- Keeps a floor robot's brush roller in its tunnel. The owner takes it off by hand to cut out hair.
- Datum: roller axis at the robot's middle, +x back, z up; the floor is at z -19.5.
- Tunnel: underside at z -11.5, ends at y ±83. Outside it are four ledges, crests at x ±24.9, z 0, sloped above and below, 10 long, centred on y ±62.
- Roller: radius 20, from y -72 to 80 with its end flanges.
- Bearing block, 15 square about the axis, y -83 to -73.5. It drops out unless held from below.
- The roller's gearbox stands against the tunnel's other end, from y 83 outward, and reaches down to z -14.1 under the axis.
- A rubber strip 148 x 7.8 x 1 is glued on behind, its top edge at z -11.5.
- The chassis opening runs from x -30 to 32.
- Grit, hair, water; 100,000 a year.

The guard must flex at its catches yet keep a flat frame, so it is one ABS moulding, 2.2 mm thick. Its window is 34.4 x 152.7 mm. At the frame's upper face the roller is 2 x √(20² - 11.5²) = 32.7 mm wide, which leaves 0.8 mm each side.

Four catches, 8 mm wide and 1.45 mm thick, reach up over the ledges and overlap them by 0.6 mm. Over 12.2 mm of length that strains the root by 1.5 x 1.45 x 0.6 / 12.2² = 0.9%, which ABS stands repeatedly. To bend aside, each needs 2300 x 8 x 1.45³ x 0.6 / (4 x 12.2³) = 4.6 N. The ledges slope at 45° above their crests, so a straight pull releases them: at a friction of 0.4 it takes 4.6 x 1.4 / 0.6 = 11 N a catch, 43 N for all four at once, or half that for the two along one edge. A window under each catch lets the mould form its hook without a slide.

Two ribs make a saddle under the bearing block, with a lip behind its end. Small stops inside the tunnel's end wall keep the guard from sliding toward -y; toward +y the gearbox stops it, 0.3 mm from the frame's end. A downward rib, 2.4 mm deep, backs the rubber strip.

The model, in CadQuery:

```python
"""Brush guard."""

import cadquery as cq

WALL = 2.0
DRAFT = 0.6
FULL_DRAFT = 1.2
ROLLER_Z = 19.5
TUNNEL_R = 21.5
TUNNEL_Y = 81
FRAME_Z = 8
ROLLER_Y = (-70, 78)
GUARD_SNAP_Y = 62
GUARD_Z = 5.8
CAP_W = 15
SIDES = (-1, 1)  # left, right


def prism(x0, x1, y0, y1, start, end, draft=DRAFT):
    """A rectangle drawn along Z from start to end, narrowing by the draft on its way."""
    return (
        cq.Workplane("XY", origin=((x0 + x1) / 2, (y0 + y1) / 2, start))
        .rect(abs(x1 - x0), abs(y1 - y0))
        .extrude(end - start, taper=draft)
    )


FRAME_END = TUNNEL_Y + WALL
FRAME_FOOT = FRAME_Z - ROLLER_Z
LEDGE_X = TUNNEL_R + WALL + 1.4

SCRAPER = (148, 7.8, 1)

z, arm = GUARD_Z - ROLLER_Z, LEDGE_X + 0.15

opening = prism(-17.2, 17.2, ROLLER_Y[0] - 2.5, ROLLER_Y[1] + 2.2, z, FRAME_FOOT, 0).edges("|Z").fillet(2)
part = (
    prism(-arm - 1.6, arm + 1.6, -FRAME_END - 2.2, FRAME_END - 0.3, z, FRAME_FOOT, 0)
    .edges("|Z")
    .fillet(2)
    .cut(opening)
)

hook = [(arm - 0.75, FRAME_FOOT), (arm + 1.6, FRAME_FOOT), (arm + 1.4, 3.4), (arm + 0.4, 3.4), (arm - 0.75, 1.2)]
for x in SIDES:  # four catches, each over a window
    for y in (-GUARD_SNAP_Y, GUARD_SNAP_Y):
        catch = (
            cq.Workplane("XZ")
            .polyline([(x * u, v) for u, v in hook])
            .close()
            .extrude(90, both=True)
            .intersect(prism(-40, 40, y - 4, y + 4, FRAME_FOOT, 4))
        )
        window = prism(x * (LEDGE_X - 1.6), x * (LEDGE_X + 0.3), y - 4.3, y + 4.3, z, 0.7)
        part = part.union(catch).cut(window)

# the scraper's back
part = part.union(prism(arm + 0.2, arm + 1.6, -SCRAPER[0] / 2, SCRAPER[0] / 2, z, z - 2.4, 1))

# A saddle under the bearing cap, and a lip behind it
for s in SIDES:
    part = part.union(prism(s * 3, s * 5, -FRAME_END - 0.4, ROLLER_Y[0] - 4, FRAME_FOOT, -CAP_W / 2 - 0.1))
part = part.union(prism(-6, 6, -FRAME_END - 2, -FRAME_END - 0.2, FRAME_FOOT, -3))

# stops inside the end wall
for s in SIDES:
    part = part.union(prism(s * 12, s * 18, -TUNNEL_Y, -TUNNEL_Y + 1.6, FRAME_FOOT, FRAME_FOOT + 3, FULL_DRAFT))

result = part
```
